Main switch, brake release and charging socket sit at a robot's back, behind a hatch that comes off for service. They must stay on the frame when it does. Design their carrier.

Datum: x back, y right, z up from the floor.

- Deck: underside at z = 500, with 6 mm holes for M5 screws from above at (254, ±68). Its rear edge turns up at x = 272, to z = 534.
- Hatch: a window 136 wide and 46 high, centred on z = 563, with its inner face at x = 302. No gap may show through it.
- Devices, from left to right at 45 mm pitch, the middle one at y = 0: main switch, brake release, socket. Each needs a 22.3 mm hole with a 3.2 mm key notch to IEC 60947-5-1, 24.1 mm overall, in a wall 3 mm thick. The main switch also has a 5 mm peg 18 mm below its centre, and a body 44 mm square and 34 deep.

A hand pushes the charging plug with up to 100 N. Fifty a year.

The devices ask for a 3 mm wall, and the deck offers screws from above, so an angle with one bend is enough. I cut it from 5052 aluminium, which bends without cracking at a 3 mm inside radius.

The foot lies under the deck and has two M5 press nuts, so nobody has to hold a nut beneath. It passes under the deck's turned-up edge, and the upright stands behind it with its face at x = 300, 2 mm short of the hatch.

With the holes at z = 563 the main switch's body starts at 541 and clears the 534 mm edge. The panel is 156 mm wide and reaches z = 593, so it backs the window on every side.

The key notches point up, and a 5.2 mm hole takes the main switch's peg, so nothing turns with its key. The plug's 100 N acts about 65 mm over the bend: 6.5 Nm / 234 mm3 = 28 MPa, little for this sheet.

The model, in OpenSCAD:

```openscad
// Switch panel. Keeps the main switch, the brake release and the charging socket on the frame when the hatch comes off.

$fn = 96;

CLINCH_SHANK = 6.4;
DECK_T = 3;
BEND_R = 3;
DECK_Z = 500;
SWITCH_PITCH = 45;
PANEL_HOLE = 22.3;
PANEL_T = 3;
KEY_NOTCH = [24.1 - PANEL_HOLE / 2, 3.2];
KEY_PLAY = 0.2;
SWITCH_PEG = 5;
SWITCH_PEG_AT = 18;
SWITCH_X = 300;
SWITCH_Z = 563;
SWITCH_WELL = [136, 46];
SWITCH_PANEL_SCREWS = [[254, -68], [254, 68]];
SWITCH_HOLES = [for (k = [-1, 0, 1]) [k * SWITCH_PITCH, SWITCH_Z]];  // main switch, brake release and charging socket

PANEL_FRONT = SWITCH_PANEL_SCREWS[0][0] - 9;
PANEL_TOP = SWITCH_Z + 30;
PANEL_WIDTH = SWITCH_WELL[0] + 20;
BEND_AT = [SWITCH_X - DECK_T - BEND_R, DECK_Z + BEND_R];
eps = 0.01;

module drilled(d, depth) {
    translate([0, 0, -depth - eps])
        cylinder(d = d, h = depth + 2 * eps);
}

// A panel hole with its notch, which lies toward -x.
module keyed_hole() {
    drilled(PANEL_HOLE, PANEL_T);
    translate([-KEY_NOTCH[0], -KEY_NOTCH[1] / 2, -PANEL_T - eps])
        cube([KEY_NOTCH[0], KEY_NOTCH[1], PANEL_T + 2 * eps]);
}

module at_switch(hole) {
    translate([SWITCH_X, hole[0], hole[1]])
        rotate([0, 90, 0])
            children();
}

// The area behind the bend, out to radius r, with its open ends run on by extra.
module bend_area(r, extra = 0) {
    front = PANEL_FRONT - extra;
    top = PANEL_TOP + extra;
    hull() {
        translate(BEND_AT) circle(r);
        polygon([[front, BEND_AT[1] - r], [BEND_AT[0] + r, top], [front, top]]);
    }
}

module bent_strip() {
    rotate([90, 0, 0])
        linear_extrude(PANEL_WIDTH, center = true)
            difference() {
                bend_area(BEND_R + DECK_T);
                bend_area(BEND_R, 1);
            }
}

difference() {
    bent_strip();
    for (p = SWITCH_PANEL_SCREWS)
        translate([p[0], p[1], DECK_Z])
            drilled(CLINCH_SHANK, DECK_T);
    for (hole = SWITCH_HOLES)
        at_switch(hole) keyed_hole();
    at_switch(SWITCH_HOLES[0])
        translate([SWITCH_PEG_AT, 0, 0])
            drilled(SWITCH_PEG + KEY_PLAY, PANEL_T);
}
```
